To tension a rubber track on a mower, the front wheel is pushed forward by an M16 screw, and this part links the two. The wheel is 164 mm across and 93 wide over its collars, and turns on an M20 axle bolt that passes through this part. The screw lies on the machine's fore-and-aft line through the axle's centre, behind the wheel, with its head and a nut 24 mm across flats gripping this part. All of it slides inside a channel 106 mm wide. When reversing, the track pushes the wheel back with 1.3 kN, at peak with 2.7 kN. Mud gets in. The yearly need is 600.

One central screw has to push both ends of an axle, so the form is a U. I bend it from flat bar, 45 × 5 mm in S235, and drill it in a jig after bending so that the two axle holes line up.

Outside it is 104 mm wide, 1 less than the channel on each side. Inside that leaves 94, 1 more than the wheel with its collars. The back is 95 mm from the axle, so the wheel clears it by 13. The holes are 21 mm for the axle and 17 for the screw.

The back bends between the nut's edge and the arms. Taken as hinged at the corners, 650 N × 37.5 mm / 187 mm³ = 130 MPa in normal reversing. At peak this sum gives 270, above the yield of 235. The stiff corners take part of that moment, but the peak case needs a test.

The model, in OpenSCAD:

```openscad
// Idler fork. The origin is the idler's axle

$fn = 96;
eps = 0.01;

// clearance holes
CLEAR_16 = 17;
CLEAR_20 = 21;

BEAM_T = 3;
BEAM_W = 112;
BEAM_IN = BEAM_W / 2 - BEAM_T;
FORK_T = 5;
FORK_H = 45;
FORK_REACH = 95;
FORK_HALF = BEAM_IN - 1;

// A rectangle about the y axis with its two top corners rounded.
module round_top(half, bottom, top, radius) {
    hull() {
        translate([-half, bottom])
            square([2 * half, top - radius - bottom]);
        for (side = [-1, 1])
            translate([side * (half - radius), top - radius])
                circle(r = radius);
    }
}

// The section of the bent sheet: inner bend radius equal to the thickness.
module folded() {
    difference() {
        round_top(FORK_HALF, -FORK_H / 2, FORK_REACH + FORK_T, 2 * FORK_T);
        round_top(FORK_HALF - FORK_T, -FORK_H / 2 - eps, FORK_REACH, FORK_T);
    }
}

difference() {
    linear_extrude(height = FORK_H, center = true)
        folded();

    // idler's axle
    rotate([0, 90, 0])
        cylinder(d = CLEAR_20, h = BEAM_W, center = true);

    // hole in the web
    translate([0, FORK_REACH - eps, 0])
        rotate([-90, 0, 0])
            cylinder(d = CLEAR_16, h = FORK_T + 2 * eps);
}
```
